- Covers the circuit board of a small crawling robot and carries two tracking balls for cameras.
- Datum: chassis underside at z = 0, midline y = 0, x forward.
- Chassis sides: outer faces 88 mm apart, 12.5 mm high, with M2 threads at x = -118 and -46, z = 8.5.
- Under it: a board from x = -133 to -57 with plugs and wires to x = -32. Servo leads loop up to z = 30.8 as far out as y = ±25, and thin wires reach z = 31.4 near the midline.
- In front, screw heads on the moving legs come back to x = -30.3.
- Behind, a 5 mm mast leans past, its front at about x = -130.8 at z = 33.
- Balls: 10 mm, white, on the midline at x = -62 and -98. They should stand out against the cover.
- Indoor use, dry seeds, no load beyond handling. Two a year.

The neighbours fix the length. The cover runs from x = -129 to -31.5, which leaves about 1.8 mm to the mast and 1.2 mm to the moving screw heads. The mast also keeps it from reaching over the board's last 4 mm, which stay bare round the serial socket. Both ends are open for cables, so thrown seeds can get in.

Dark grey ABS sheet gives the white balls contrast and does not short a wire that touches it. At 1.5 mm it can be routed flat and bent hot over a form, which needs no mould. It must not be laser-cut: ABS melts at the edges and gives off hydrogen cyanide.

The sides fit outside the chassis and reach down to z = 4. Four 2.7 mm holes give the M2 screws room for the scatter of hot bending. The top is a shallow arch of 200 mm radius, 34 mm high, with 6 mm corners. The arch stiffens the thin sheet and is highest over the midline. Inside it has 32.5 mm there and 30.9 mm over the outermost servo leads, so those clear by only about 0.2 mm.

The part in FreeCAD (millimetres):

```python
"""Cover."""

import FreeCAD as App
import Part
from FreeCAD import Vector
from math import cos, radians, sin

RIGHT, LEFT = -1, 1
SIDES = (RIGHT, LEFT)
BELLY_W = 88
M25_CLEAR = 2.7
COVER_X, COVER_T, COVER_TOP, SKIRT_Z = (-129, -31.5), 1.5, 34, 4
CROWN_R, CROWN_ANGLE, COVER_CORNER = 200, 10, 6
COVER_SCREW_X, COVER_SCREW_Z = (-118, -46), 8.5


def cover_section():
    """Length of the flat between crown and corner, and the height of the corner's centre."""
    slope = radians(CROWN_ANGLE)
    flat = (BELLY_W / 2 + COVER_T - COVER_CORNER * (1 - sin(slope)) - CROWN_R * sin(slope)) / cos(slope)
    return flat, COVER_TOP - CROWN_R * (1 - cos(slope)) - flat * sin(slope) - COVER_CORNER * cos(slope)


def point(y, z):
    """Point on the plane of the cover's rear end."""
    return Vector(COVER_X[0], y, z)


flat, corner_z = cover_section()
slope = radians(CROWN_ANGLE)
middle = (radians(90) - slope) / 2  # direction of the middle of the corner arc
solids = []
for depth in (0, COVER_T):
    y, z = (CROWN_R - depth) * sin(slope), COVER_TOP - CROWN_R + (CROWN_R - depth) * cos(slope)
    side = BELLY_W / 2 + COVER_T - depth
    r = COVER_CORNER - depth
    crown = Part.Arc(point(-y, z), point(0, COVER_TOP - depth), point(y, z)).toShape()
    bottom = Part.LineSegment(point(side, SKIRT_Z), point(-side, SKIRT_Z)).toShape()
    flanks = {}
    for s in SIDES:
        end = point(s * (y + flat * cos(slope)), z - flat * sin(slope))
        corner_mid = point(s * (side - r + r * cos(middle)), corner_z + r * sin(middle))
        flanks[s] = [
            Part.LineSegment(point(s * y, z), end).toShape(),
            Part.Arc(end, corner_mid, point(s * side, corner_z)).toShape(),
            Part.LineSegment(point(s * side, corner_z), point(s * side, SKIRT_Z)).toShape(),
        ]
    profile = Part.Wire([crown] + flanks[LEFT] + [bottom] + flanks[RIGHT][::-1])
    solids.append(Part.Face(profile).extrude(Vector(COVER_X[1] - COVER_X[0], 0, 0)))

cover = solids[0].cut(solids[1])
for x in COVER_SCREW_X:
    cover = cover.cut(Part.makeCylinder(M25_CLEAR / 2, 2 * BELLY_W,
                                        Vector(x, -BELLY_W, COVER_SCREW_Z), Vector(0, 1, 0)))

result = cover
Part.show(result)
```
